Job: turn a dial's rotation into 6 mm of push on a throttle rod, and seal 16 MPa while doing it. It should take 4 to 8 turns and 2 Nm at most.

Datum z = 0 is the outer end of the housing's 10 mm seal bore, which runs in from there for 25 mm. Outward, the housing can be tapped from z = 0 to 10, up to M8. The rod's 7.9 mm end must be met at z = -14 fully open and z = -20 shut. The dial's hub has a 6.7 mm bore, 14 deep, starting at z = 10 when shut; a 3.5 mm pin crosses it 6 mm further out. The seal is a 6.8x1.9 O-ring with a 7x10x1.25 backup ring.

Thrust is 1.31 kN outward. We build 3,000 a year. Under no circumstances may the part leave the housing under pressure.

M8x1 gives 6 mm in six turns. At 1.31 kN, a mean thread radius of 3.7 mm and friction of 0.15, it needs about 1.0 Nm before seal friction.

The head is 9.85 mm in diameter, larger than the thread, so the screw goes in from inside and cannot come out. Its 14 mm length puts its outer face on the end of the seal bore when fully open. The groove, 7 mm at its root and 3.9 wide, squeezes the O-ring by 21% and leaves room for the backup ring on the air side.

The 6.65 mm stem passes through the tapped hole and into the dial, where the pin crosses it. A screwdriver slot in its end draws the screw through during assembly.

The 6.5 mm thread relief sees 1,310 / 33 = 40 MPa. 42CrMo4, turned from tempered bar and blackened, carries this easily and wears well against the housing's thread.

The model, in OpenSCAD:

```openscad
// Adjusting screw. Here z = 0 is the face that pushes the rod, and z points outward.
// That face lies at the brief's z = -14 fully open and z = -20 shut.
// NECK_TOP and GLAND_Z are measured from the housing's shoulder; GLAND_Z is the brief's datum.

$fn = 96;

LEAD = 1;
TURNS = 6;
STROKE = LEAD * TURNS;
SLIP_PLAY = 0.05;
FREE_PLAY = 0.15;
EDGE = 0.3;
NECK_TOP = 72;
GLAND_D = 10;
GLAND_Z = 62;
SCREW_M = 8;  // ISO 261 M8x1
HEAD_D = GLAND_D - FREE_PLAY;
HEAD_L = 14;
HEAD_CHAMFER = 0.7;
HEAD_STOP_D = 9.4;
SEAL_Z = 4;
SEAL_W = 3.9;
SEAL_ROOT_D = 7;
SCREW_NECK_D = 6.5;
SCREW_NECK_W = 2;
THREAD_TOP = HEAD_L + NECK_TOP - GLAND_Z + STROKE;
HUB_BORE = 6.7;
SHANK_L = 12;
CENTRE_D = 2;
SHANK_D = HUB_BORE - SLIP_PLAY;
SCREW_L = THREAD_TOP + SHANK_L;
SLOT_W = 1.2;
SLOT_DEPTH = 2;
PIN_D = 3.5;
PIN_UP = 6;

function slope(length, angle) = length * tan(angle);

// Half the section of a round piece, from [diameter, z] corners.
module half_section(corners) {
    polygon([for (c = corners) [c[0] / 2, c[1]]]);
}

lead = (SCREW_M - SHANK_D) / 2;

module screw() {
    difference() {
        rotate_extrude()
            difference() {
                half_section([
                    [0, 0], [HEAD_D - 2 * HEAD_CHAMFER, 0], [HEAD_D, 2 * HEAD_CHAMFER],
                    [HEAD_D, HEAD_L - 2 * HEAD_CHAMFER], [HEAD_STOP_D, HEAD_L],
                    [SCREW_NECK_D, HEAD_L], [SCREW_NECK_D, HEAD_L + SCREW_NECK_W],
                    [SCREW_M, HEAD_L + SCREW_NECK_W],
                    [SCREW_M, THREAD_TOP - lead], [SHANK_D, THREAD_TOP],
                    [SHANK_D, SCREW_L - EDGE], [SHANK_D - 2 * EDGE, SCREW_L],
                    [CENTRE_D, SCREW_L], [0, SCREW_L - slope(CENTRE_D / 2, 60)]
                ]);
                translate([SEAL_ROOT_D / 2, SEAL_Z])
                    square([HEAD_D, SEAL_W]);
            }

        // Pin hole, across the shank
        translate([0, 0, THREAD_TOP + PIN_UP])
            rotate([0, 90, 0])
                cylinder(d = PIN_D, h = 2 * SHANK_D, center = true);

        // Screwdriver slot, by which it is drawn through the housing's thread
        translate([0, 0, SCREW_L])
            cube([SLOT_W, SCREW_M, 2 * SLOT_DEPTH], center = true);
    }
}

screw();
```
